- Passes the drive force from a slotted yoke to a gripper jaw with little friction.
- Turns on a fixed, hardened 3 mm pin (m6). Datum: the pin's axis.
- Runs in a straight slot 5.00 mm wide, cut through hardened steel 6.4 mm thick and ground. It travels 5.7 mm along the slot each stroke and bears on one flank to open, on the other to close.
- Sits between two aluminium cheeks 7 mm apart.
- Load square to the slot: 202 N in normal work, 566 N at worst.
- Greased at assembly, seldom after.
- 400 a year.

A roller that touched both flanks would skid on one of them. At 4.96 mm it has 0.04 mm of room and rolls on whichever side bears.

It is 6.2 mm long, which leaves 0.8 mm in all between the cheeks. Less its 0.3 mm chamfers, 5.6 mm carry the load. The contact pressure is 0.418 × √(202 × 210,000 / (5.6 × 2.48)) = 730 MPa, and about 1,220 MPa at worst. Soft steel would be dented, so I use 100Cr6 at 60 HRC: turned soft, hardened, then ground outside and in the bore.

The 3.03 mm bore leaves room for grease on the pin, where the pressure is only 202 / (3 × 5.6) = 12 MPa. A needle bearing would not fit between a 3 mm pin and a 5 mm slot.

The part in CadQuery (millimetres):

```python
"""Roller. Turns on a drive pin and rolls along a slot of the yoke."""

import cadquery as cq

LEAD = 0.3  # lead-in of holes and shafts
PIN_D = 3
CAM_W = 5
ROLLER_D, ROLLER_BORE, ROLLER_L = CAM_W - 0.04, PIN_D + 0.03, 6.2

result = (
    cq.Workplane("XY")
    .circle(ROLLER_D / 2)
    .circle(ROLLER_BORE / 2)
    .extrude(ROLLER_L)
    .edges("%CIRCLE")
    .chamfer(LEAD)
)
```
